- Side panel of the closed cupboard under a grill, left and right.
- Datum: x from the cart's centreline, y from its front, z from the top of the cupboard's bottom pan.
- Two 35 mm square legs stand inside it, at x 281.3 to 316.3, y 1.2 to 36.2 and y 553.8 to 588.8. They are bent from 2 mm sheet and open along the corner that faces into the cupboard. The panel ties them together.
- The grill's head begins at z 419.
- The door closes the front between the legs; the front leg's face should be covered.
- The back panel lies on the outside at y 590. It is fixed at x 266, z 40.5 and 378.5 with 4.8 mm tapping screws, which must miss the leg.
- Rain and knocks; the grill is pushed about on castors.
- Two per cart: 4,000 a year.

The panel wraps both legs, and spot welds turn the three into one stiff frame. It is a shallow channel of 1.2 mm 430 stainless, laser cut, with two bends.

Its height is 418 mm, which leaves 0.5 mm to the pan and 0.5 mm to the head, so the panel never holds them apart when the frame is screwed up.

The front return is 38.5 mm wide and covers the leg's face with 2 mm to spare. The rear return is wider, 63.5 mm, because the back panel's screws need metal beyond the leg. Their 3.8 mm pilots are centred 12 mm from its edge and 15 mm from the leg.

The pilots lie 40 mm from each end. Turned end for end, the same panel therefore fits the other side, and one part number covers all 4,000.

The model, in CadQuery:

```python
"""Cart side, as fitted on the right. z is from the panel's lower edge, 0.5 mm above the top of the bottom pan."""

import cadquery as cq

T = 1.2
PILOT = 3.8
WIDTH = 635
DEPTH = 590
HEAD_Z = 594
OUT = WIDTH / 2
PAN_Z = 175
POST_X = 279
CART_H = HEAD_Z - PAN_Z - 1
BACK_X, BACK_LAP = 266, 12
BACK_SCREWS = [(BACK_X, z) for z in (40, CART_H - 40)]

# Bends: inside radius T, outside radius 2 * T
side = (
    cq.Workplane("XY")
    .moveTo(POST_X, 0)
    .lineTo(OUT - 2 * T, 0)
    .tangentArcPoint((2 * T, 2 * T))
    .lineTo(OUT, DEPTH - 2 * T)
    .tangentArcPoint((-2 * T, 2 * T))
    .lineTo(BACK_X - BACK_LAP, DEPTH)
    .lineTo(BACK_X - BACK_LAP, DEPTH - T)
    .lineTo(OUT - 2 * T, DEPTH - T)
    .tangentArcPoint((T, -T))
    .lineTo(OUT - T, 2 * T)
    .tangentArcPoint((-T, -T))
    .lineTo(POST_X, T)
    .close()
    .extrude(CART_H)
)

screw_holes = (
    cq.Workplane("XZ", origin=(0, DEPTH, 0))
    .pushPoints(BACK_SCREWS)
    .circle(PILOT / 2)
    .extrude(T, both=True)
)
side = side.cut(screw_holes)

result = side
```
